A furnace vessel is pumped through a wide steel neck. This part ends the neck, so that a pumping duct can be bolted on and taken off again.

Interfaces, from the neck's axis and the joint face:
- Neck: tube of 710 mm outside diameter, 8 mm wall, trimmed to suit.
- The duct's flange has a plain flat face, 880 mm rim, 694 mm bore, and 24 holes of 18 mm on a 820 mm circle, straddling the centre lines. It is 40 mm thick.
- M16 × 110 bolts are put in and tightened from the duct's side alone.

Conditions:
- High vacuum inside, or gas at up to 1.2 bar above the atmosphere.
- The joint must be vacuum-tight with a rubber ring that can be replaced.
- 20 a year.

Since the duct's face is plain, the seal's groove has to be here; since the bolts come from one side, so do the threads.

The ring is flame-cut from S235 and turned, 880 mm outside, 694 mm inside and 40 mm thick. Its groove takes an O-ring of 710 × 8 mm. The groove is 6 mm deep, which squeezes the cord by a quarter, and 10.4 mm wide. Under vacuum the atmosphere pushes the O-ring inward, and the groove's inner wall holds it.

Twenty-four M16 threads run through the full thickness. They lie outside the seal, so through holes do not leak. At 1.2 bar the gas pulls with 0.12 × π/4 × 718² = 49 kN, about 2 kN a bolt; the close bolt pitch of 107 mm keeps the squeeze even.

At the back a socket, 710.2 mm wide and 10 mm deep, centres the neck for welding.

CAD program (OpenSCAD, mm):

```openscad
// Nozzle flange.

$fn = 360;

SEAM = 0.1;  // fit-up gap on curved faces that are welded
SOCKET = 10;  // depth to which a tube stands in its flange
GROOVE_DEPTH = 0.75;  // O-ring grooves, in cord diameters
GROOVE_WIDTH = 1.3;

rim = 880;
thick = 40;
tube = 710;
wall = 8;
bolt_circle = 820;
count = 24;
bolt = 16;
cord = 8;

eps = 0.01;

// Places on a bolt circle; they straddle the centre lines.
module on_circle(count, d) {
    for (k = [0 : count - 1])
        rotate((k + 0.5) * 360 / count)
            translate([d / 2, 0])
                children();
}

module bore(d, z0, z1) {
    translate([0, 0, z0])
        cylinder(d = d, h = z1 - z0);
}

// The groove for an O-ring in the face on z = 0: the ring lies on its inner wall.
module groove(d, cord) {
    translate([0, 0, -eps])
        linear_extrude(GROOVE_DEPTH * cord + eps)
            difference() {
                circle(d = d + 2 * GROOVE_WIDTH * cord);
                circle(d = d);
            }
}

// A welding flange: its face on z = 0, its tube toward +z.
module flange() {
    difference() {
        linear_extrude(thick)
            difference() {
                circle(d = rim);
                circle(d = tube - 2 * wall);
                on_circle(count, bolt_circle)
                    circle(d = bolt, $fn = 96);
            }
        bore(tube + 2 * SEAM, thick - SOCKET, thick + eps);
        groove(tube - 2 * wall + 2 * cord, cord);
    }
}

flange();
```
